At the far end of a board conveyor the belt turns back round a free-running wheel. All distances are measured from the conveyor rail's face.

- The wheel runs on one 695 ball bearing (5 x 13 x 4 mm), which sits from 1.5 to 5.5 mm on a fixed screw. A spacer 7.5 mm across fills the gap to the rail.
- The flat belt is 2 mm wide, 1 mm thick and runs from 0.1 to 2.1 mm, with 8 N in each run.
- Its outer face passes 13 mm above the screw's centre. Circuit boards slide over the top, so beside the belt nothing may reach that height.
- The rail guides the belt on one side only.
- About 320 rev/min, indoors.
- 600 wheels a year.

The bearing can't sit right under the belt, because the spacer comes first, so the belt pulls a little to one side of it: 16 N at about 2.4 mm from the bearing's middle, or 38 N mm. That is slight, and one bearing will do.

I turn the wheel from 6061 aluminium. The running face is 24 mm across, which puts the outside of a 1 mm belt at 13 mm. A flange of 25.6 mm on the free side keeps the belt on and stays 0.2 mm below the boards.

The bearing's seat is bored from the open side at 12.985 mm, a light press on the 13 mm ring. It stops at a shoulder with an 11 mm bore, which locates the outer ring and clears the 7.5 mm spacer. The hub round the seat is 17 mm across, leaving a 2 mm wall, and ends at 6 mm so that it covers the bearing.

The inner face starts 0.2 mm off the rail, so the wheel turns free.

CAD program (CadQuery, mm):

```python
"""Idler pulley."""

import cadquery as cq

LEDGE = 2.2
PULLEY_R = 12
IDLER_BEARING = (5, 13, 4)
IDLER_HUB = (17, 6)
SMALL_NIP = 0.015

result = (
    cq.Workplane("XZ")
    .polyline([
        (11 / 2, 0.2),
        (PULLEY_R, 0.2),
        (PULLEY_R, LEDGE),
        (PULLEY_R + 0.8, LEDGE),
        (PULLEY_R + 0.8, LEDGE + 1),
        (IDLER_HUB[0] / 2, LEDGE + 1),
        (IDLER_HUB[0] / 2, IDLER_HUB[1]),
        (11 / 2, IDLER_HUB[1]),
    ])
    .close()
    .revolve(360, (0, 0, 0), (0, 1, 0))
    .faces(">Z")
    .workplane(origin=(0, 0, 0))
    .hole(IDLER_BEARING[1] - SMALL_NIP, IDLER_BEARING[2] + 0.5)
    .faces(">Z")
    .edges(cq.selectors.RadiusNthSelector(0))
    .chamfer(0.3)
)
```
